Two of these side plates hold the foot of a tug's folding handle, a 40 × 25 mm tube that leans 26° forward; with 120 tugs a year that makes 240. Taking the 8 mm pivot bolt as datum, an 8 mm lock pin lies 82 mm up along the tube, a 4 mm web joins the two plates from 16.5 to 20.5 mm ahead, a 4 mm sloping sheet that can be slotted crosses about 31 mm vertically below, and a level 10 mm plate, to which the foot is welded, has its top 91 mm below. The operator may press on the grips with 400 N, 606 mm ahead of the pivot, and the tube must be free to fold rearward between the plates once the lock pin is out.

Pressing on the grips bends the pair forward with 400 × 0.606 = 242 N·m, or 121 N·m each. A flat plate on edge suits that, laser-cut from 6 mm sheet and 34.5 mm wide. At the pivot hole plain bending is about 113 MPa. The slot's weld raises it to an estimated 175 MPa, still to be tested, so I use S355 rather than mild steel.

The plate runs through the sloping sheet and stands on the level one. Held at both, it doesn't rely on thin sheet alone. Its foot is cut at 26° to sit flat.

The front edge ends flush with the web. The rear edge is 14 mm behind the pins, which leaves 10 mm of metal beside each hole, and nothing joins the plates there, so the tube can fold. The top is 15 mm above the lock pin.

Both holes, 8.1 and 8.2 mm, are drilled in line through the pair after welding, because heat would pull them apart.

CAD program (build123d, mm):

```python
"""Socket cheek. It passes through the nose's top (the sloping sheet) and stands on the castor plate (the level one): 400 N at the grips load it to an estimated 175 MPa.

x points ahead, square to the tube, and y up along it; the origin lies on the tube's middle line, 3 mm ahead of the pivot.
"""

import math
from build123d import *

NOSE_BOTTOM = 240
CASTOR_PLATE_T = 10
TILLER_Z = 340
TILLER_LEAN = 26
TILLER_DEEP = 25
PIN_BACK = 3
PIN_PITCH = 82
BUSH_BORE = 8.1
LOCK_HOLE = 8.2
CHEEK_T = 6
WEB_T = 4
SOCKET_TOP = 97
SOCKET_BACK = 17
WEB_GAP = 1  # the two pins alone place the raised tiller; the web stops it just beyond
SOCKET_FRONT = TILLER_DEEP / 2 + WEB_GAP + WEB_T


def outline(points, plane=Plane.XY):
    """A polygon; a third number rounds its corner."""
    with BuildSketch(plane) as sketch:
        with BuildLine():
            Polyline([p[:2] for p in points], close=True)
        make_face()
        for p in points:
            if len(p) > 2:
                fillet(sketch.vertices().sort_by_distance((*p[:2], 0))[0], p[2])
    return sketch.sketch


def circles(d, centres, plane=Plane.XY):
    with BuildSketch(plane) as sketch:
        with Locations(*centres):
            Circle(d / 2)
    return sketch.sketch


TILLER_PINS = [(-PIN_BACK, 0), (-PIN_BACK, PIN_PITCH)]  # x, y: the pivot, and the lock pin up the tube from it

lean = math.radians(TILLER_LEAN)
foot = lambda x: (x, (NOSE_BOTTOM + CASTOR_PLATE_T - TILLER_Z + x * math.sin(lean)) / math.cos(lean))
with BuildPart() as part:
    extrude(outline([foot(-SOCKET_BACK), foot(SOCKET_FRONT), (SOCKET_FRONT, SOCKET_TOP), (-SOCKET_BACK, SOCKET_TOP, 4)]), CHEEK_T, dir=(0, 0, 1))
    for d, centre in zip((BUSH_BORE, LOCK_HOLE), TILLER_PINS):
        extrude(circles(d, [centre]), CHEEK_T, mode=Mode.SUBTRACT)

result = part.part
```
